A leg link carries the wheel's motor at one end, its angle sensor behind it, and a knee joint at the other end. 100 a year.

Datum: wheel axis at the link's outboard face, x toward the knee, z inboard; in mm.

- Motor: base 42 across on z 0, with a 12 pilot 1 high and three M3 threads on a 25 circle. Each screw runs in a metal sleeve: shank 5.05 × 2.98, flange 7 × 1, foot on the motor.
- An 8 mm cup on the shaft carries a magnet, its face at z 5.0. The sensor board's face belongs 3.0 from it, held by 2.2 tapping screws at x ±9.5. Its AS5600 chip, 1.75 high, faces the magnet.
- Knee, x 115: two flanged bearings, 16 × 5, flanges 18 × 1.1, with a 2.6 spacer, filling z −1.1 to 11.5.
- Two 2.6 cables run to the knee inboard and must be laid in with plugs on.
- Loads: up to 145 N along the link with the leg stretched; crouched, 59 N with 2.1 N m of sideways bending.

Sideways bending sets the bar: 2.1 N m on 12.5 × 6 mm is about 28 MPa. PETG printed solid, with layers along the link, yields near 45. The motor's seat goes on the bed, and everything else rises from it without support.

The wheel end is a 42 mm disc, as wide as the motor. A 12.2 mm hole centres the motor's pilot and leaves room for the magnet cup. The three sleeve holes are reamed to 5 mm, and their seats are skimmed to leave a 3 mm web. The sleeve's 2.98 mm shank then nips the plastic by 0.02 mm, while the screw clamps metal to metal.

A raised seat 2 mm high puts the sensor board at z 8.

The knee boss has one through bore of 15.9 mm, reamed in a single pass, with a recess that keeps the inner flange out of the clamp. Two bands with skew slits pinch the cables in 5 mm tunnels.

The model, in build123d:

```python
"""Motor link."""

from build123d import *

LOWER_L = 115
SLEEVE_HOLE, SLEEVE_SEAT_D, SLEEVE_WEB = 5, 7.2, 3  # reamed and spot-faced
ENCODER_PILOT = 1.9
LEAD_IN, EDGE = 0.3, 0.5
BEARING_D = 16
SEAT_D = BEARING_D - 0.1  # a through bore, reamed 5/8 inch + 0.025; the bearings are pressed in
RECESS_D, RECESS_L = 18.5, 1.25  # for a knee's second flange, 0.15 deeper than this, so that the screw never clamps through the balls
KNEE_BOSS_D = 24
LOWER_W, LOWER_T = 12.5, 6
BLEND_R = 14
KNEE_BOSS_L = 11.5
BAND_L, BAND_H, BAND_WALL, TUNNEL_W, TUNNEL_H = 13, 4.2, 2, 5, 1.9  # bands that pinch the two cables of the harness
BAND_SLIT, BAND_SKEW = 2.2, 6
LOWER_BANDS = (43, 88)
ENCODER_SEAT_W, ENCODER_SEAT_H = 6, 2  # it leaves 1.25 between magnet and AS5600
MOTOR_D = 42
MOTOR_PILOT_D = 12
MOTOR_CIRCLE = 25
MOTOR_SCREW_ANGLE = 90
ENCODER_X = (-13, 20)
ENCODER_SCREW_X = 9.5
ON_BASE = (Align.CENTER, Align.CENTER, Align.MIN)


def rim(part, z, radius):
    """The round edges of that radius at height z."""
    return [e for e in part.edges().filter_by(GeomType.CIRCLE) if abs(e.radius - radius) < 1e-4 and abs(e.arc_center.Z - z) < 1e-4]


def link_outline(length, first_d, second_d, widths):
    """Two round ends and the bar between them, blended."""
    with BuildSketch() as outline:
        Circle(first_d / 2)
        with Locations((length, 0)):
            Circle(second_d / 2)
        Polygon((0, -widths[0] / 2), (length, -widths[1] / 2), (length, widths[1] / 2), (0, widths[0] / 2), align=None)
        fillet([v for v in outline.vertices() if abs(v.Y) > 1], BLEND_R)
    return outline.sketch


def band(x, z, way):
    """A bridge on a link's inboard face that grips the harness. Its cables snap in through a skew slit, which a straight cable can't leave."""
    w, gable = TUNNEL_W / 2, (TUNNEL_W - BAND_SLIT) / 2
    with BuildPart(mode=Mode.PRIVATE) as bridge:
        with BuildSketch(Plane.YZ):
            Rectangle(TUNNEL_W + 2 * BAND_WALL, BAND_H, align=(Align.CENTER, Align.MIN))
            Polygon((-w, 0), (w, 0), (w, TUNNEL_H), (w - gable, TUNNEL_H + gable), (gable - w, TUNNEL_H + gable), (-w, TUNNEL_H), align=None, mode=Mode.SUBTRACT)
        extrude(amount=BAND_L / 2, both=True)
        chamfer(bridge.edges().filter_by(Axis.X).group_by(Axis.Z)[-1], EDGE)
        Box(2 * BAND_L, BAND_SLIT, BAND_H, rotation=(0, 0, BAND_SKEW), align=ON_BASE, mode=Mode.SUBTRACT)
    return Pos(x, 0, z) * Rot(90 - way * 90, 0, 0) * bridge.part


def lower_link(wheel_end_d):
    """Origin on the wheel's axis at the outboard face, x toward the knee, z inboard. One bore takes both F688 bearings of the knee."""
    with BuildPart(mode=Mode.PRIVATE) as link:
        extrude(link_outline(LOWER_L, wheel_end_d, KNEE_BOSS_D, (LOWER_W, LOWER_W)), LOWER_T)
        chamfer(link.edges().group_by(Axis.Z)[0] + link.edges().group_by(Axis.Z)[-1], EDGE)
        with Locations((LOWER_L, 0, EDGE)):
            Cylinder(KNEE_BOSS_D / 2, KNEE_BOSS_L - EDGE, align=ON_BASE)
        chamfer(link.edges().group_by(Axis.Z)[-1], EDGE)
        with Locations((LOWER_L, 0, KNEE_BOSS_L)):
            Hole(RECESS_D / 2, RECESS_L)
        with Locations(Pos(LOWER_L, 0, 0) * Rot(180, 0, 0), Pos(LOWER_L, 0, KNEE_BOSS_L - RECESS_L)):
            CounterSinkHole(SEAT_D / 2, SEAT_D / 2 + LEAD_IN, KNEE_BOSS_L / 2, 90)
    return link.part


with BuildPart() as link:
    add(lower_link(MOTOR_D))
    near, far = -ENCODER_SCREW_X - ENCODER_SEAT_W / 2, ENCODER_X[1]
    with BuildSketch(Plane.XY.offset(LOWER_T)):  # the encoder board's seat
        with Locations(((near + far) / 2, 0)):
            SlotOverall(far - near, ENCODER_SEAT_W)
    extrude(amount=ENCODER_SEAT_H)
    Hole(MOTOR_PILOT_D / 2 + 0.1)  # pilot on the motor's base, and room for the magnet cup and the encoder chip
    chamfer(rim(link, 0, MOTOR_PILOT_D / 2 + 0.1), LEAD_IN)
    with Locations((0, 0, LOWER_T)):
        with PolarLocations(MOTOR_CIRCLE / 2, 3, MOTOR_SCREW_ANGLE):
            CounterBoreHole(SLEEVE_HOLE / 2, SLEEVE_SEAT_D / 2, LOWER_T - SLEEVE_WEB)
        with Locations((-ENCODER_SCREW_X, 0), (ENCODER_SCREW_X, 0)):
            Hole(ENCODER_PILOT / 2)
    add([band(x, LOWER_T, 1) for x in LOWER_BANDS])

result = link.part
```
